We need a cover for the base of a hospital cart, 250 a year. It hides a battery, a mains charger and wiring, and must shed spilt drinks and stand disinfectant.

Datum: the column's lift axis at the base plate's top; y runs back. The plate's corners are 36 mm radii about (±190, −240) and (±190, 130). Between them its edges curve in by 86 mm at the front, 23 at the sides and 10 at the rear. The cover ends on that outline. Four M5 screws come up through the plate to hold it, at (±194.5, 34.4) and (±194.5, −144.4).

A column 100 mm wide, from y = −53 to 67, rises through it, with a duct 94 mm wide behind, to y = 122. Inlet and switch stand up to 6 mm out of the duct's back, from 246 mm up. For service the cover slides 200 mm up past them. The battery's lead reaches 202 mm high at (−75, −105).

The cover is a plain shell, 452 mm wide, without ribs or bosses, so at 250 a year I vacuum form it in one piece from ABS and save an injection mould. Four ABS blocks with M5 inserts are bonded inside its side walls afterwards and take the screws. The V0 grade is there because mains parts sit underneath.

The rim repeats the plate's outline, and the walls lean in by 5° so the sheet leaves its tool. The wall is drawn at an even 3 mm. Forming nearly doubles the sheet's area, so it takes a sheet of about 6 mm, and the wall comes out thicker on top and thinner at the rim. The top peaks about 226 mm above the rim, which clears the battery's lead. It is crowned across at a radius of 750 mm and falls to front and rear, so liquid runs off. A 14 mm radius round the top edge keeps the sheet from thinning at a sharp corner and wipes clean.

The opening is 102 × 183 mm. It leaves 1 mm at the column's front and sides, but 7 mm behind the duct. Without that rear gap the hood would catch on inlet and switch when it is raised. Left open, these gaps would let a drink that runs down the column in on the mains wiring. So a soft strip of closed-cell EPDM sponge, 8 mm thick, is stuck under the opening's edge and closes them; it doesn't soak, and it stands disinfectant. It is 7 mm wide along the column, 10 beside the duct, where the gap is 4 mm, and 14 behind it. That presses it 1.8 mm into column and duct all round and leaves at least 4 mm of it on the ABS. A notch in the strip, 56 mm wide and 5 deep, passes inlet and switch, which squeeze the sponge there by up to 2.8 mm. I ask the duct's designer for a rubber pad 60 mm wide, 25 high and 5 thick on the duct's back, from 158 mm up, which fills the notch when the cover is down.

The part in CadQuery (millimetres):

```python
"""Hood. Its rim is at z = 0, which lies 0.5 mm above the base plate's top."""

import math
import cadquery as cq

STEM_X, STEM_FRONT, STEM_REAR = 190, -240, 130
STEMS = [(-STEM_X, STEM_FRONT), (STEM_X, STEM_FRONT), (STEM_X, STEM_REAR), (-STEM_X, STEM_REAR)]
BASE_MID = (STEM_FRONT + STEM_REAR) / 2
CORNER_R, FRONT_HOLLOW, SIDE_HOLLOW, REAR_HOLLOW = 36, 86, 23, 10  # how far each side curves in between the corners
HOOD_WALL, HOOD_DRAFT, HOOD_EDGE, HOOD_CROWN = 3, 5, 14, 750
HOOD_LINE = [(-300, 70), (-268, 126), (-230, 168), (-185, 200), (-130, 219), (-50, 226), (10, 224), (70, 208), (120, 178), (185, 110)]  # y, height on the middle line
HOOD_GAP = 1  # round the column; a sponge strip stuck under the opening closes this gap and the rear one
HOOD_REAR_GAP = 7  # lets the hood slide up over inlet and switch, to reach battery and fuses
COLUMN_W = 100
COLUMN_Y = (-53, 67)
COLUMN_R = 6
DUCT_REAR = 122


def hollow_arc(half_chord, hollow):
    """A side that curves in between two corners: its centre's distance from their line, and its radius."""
    distance = (half_chord**2 - hollow**2) / (2 * hollow)
    return distance, distance - CORNER_R + hollow


FRONT_ARC, SIDE_ARC, REAR_ARC = hollow_arc(STEM_X, FRONT_HOLLOW), hollow_arc(STEM_REAR - BASE_MID, SIDE_HOLLOW), hollow_arc(STEM_X, REAR_HOLLOW)
ARC_CENTRES = [(0, STEM_FRONT - FRONT_ARC[0]), (STEM_X + SIDE_ARC[0], BASE_MID), (0, STEM_REAR + REAR_ARC[0]), (-STEM_X - SIDE_ARC[0], BASE_MID)]


def base_outline(inset=0, z=0):
    def toward(stem, centre):
        return cq.Vector(stem) + (cq.Vector(centre) - cq.Vector(stem)).normalized() * (CORNER_R - inset)

    start = toward(STEMS[0], ARC_CENTRES[-1])
    plan = cq.Workplane("XY", origin=(0, 0, z)).moveTo(start.x, start.y)
    for k, (stem, centre, arc) in enumerate(zip(STEMS, ARC_CENTRES, (FRONT_ARC, SIDE_ARC, REAR_ARC, SIDE_ARC))):
        plan = plan.radiusArc(toward(stem, centre), inset - CORNER_R)
        plan = plan.radiusArc(toward(STEMS[(k + 1) % 4], centre), arc[1] + inset)
    return plan.close().val()


def hood_body(inset=0):
    """The hood as a solid: leaning walls under a top that is crowned across and falls to front and rear."""
    top = max(z for _, z in HOOD_LINE)
    height = top + 5
    narrower = height * math.tan(math.radians(HOOD_DRAFT))
    walls = cq.Solid.makeLoft([base_outline(inset), base_outline(inset + narrower, height)], True)

    line = cq.Edge.makeSpline([cq.Vector(0, y, z) for y, z in HOOD_LINE])
    spots = [line.positionAt(k / 12) + line.tangentAt(k / 12).cross(cq.Vector(1, 0, 0)) * inset for k in range(13)]
    axis_z = top - HOOD_CROWN
    crown = (
        cq.Workplane("YZ")
        .spline([(p.y, p.z) for p in spots])
        .lineTo(spots[-1].y, -60)
        .lineTo(spots[0].y, -60)
        .close()
        .revolve(60, (0, axis_z), (1, axis_z))
        .rotate((0, 0, axis_z), (0, 1, axis_z), -30)
    )
    return cq.Workplane(obj=walls).intersect(crown).faces(">Z").edges().fillet(HOOD_EDGE - inset)


def hood_opening():
    front, rear = COLUMN_Y[0] - HOOD_GAP, DUCT_REAR + HOOD_REAR_GAP
    return (
        cq.Workplane("XY", origin=(0, (front + rear) / 2, 150))
        .box(COLUMN_W + 2 * HOOD_GAP, rear - front, 100, centered=(True, True, False))
        .edges("|Z")
        .fillet(COLUMN_R + HOOD_GAP)
    )


# the formed wall thins toward the rim and is drawn even
result = hood_body().cut(hood_body(HOOD_WALL)).cut(hood_opening())
```
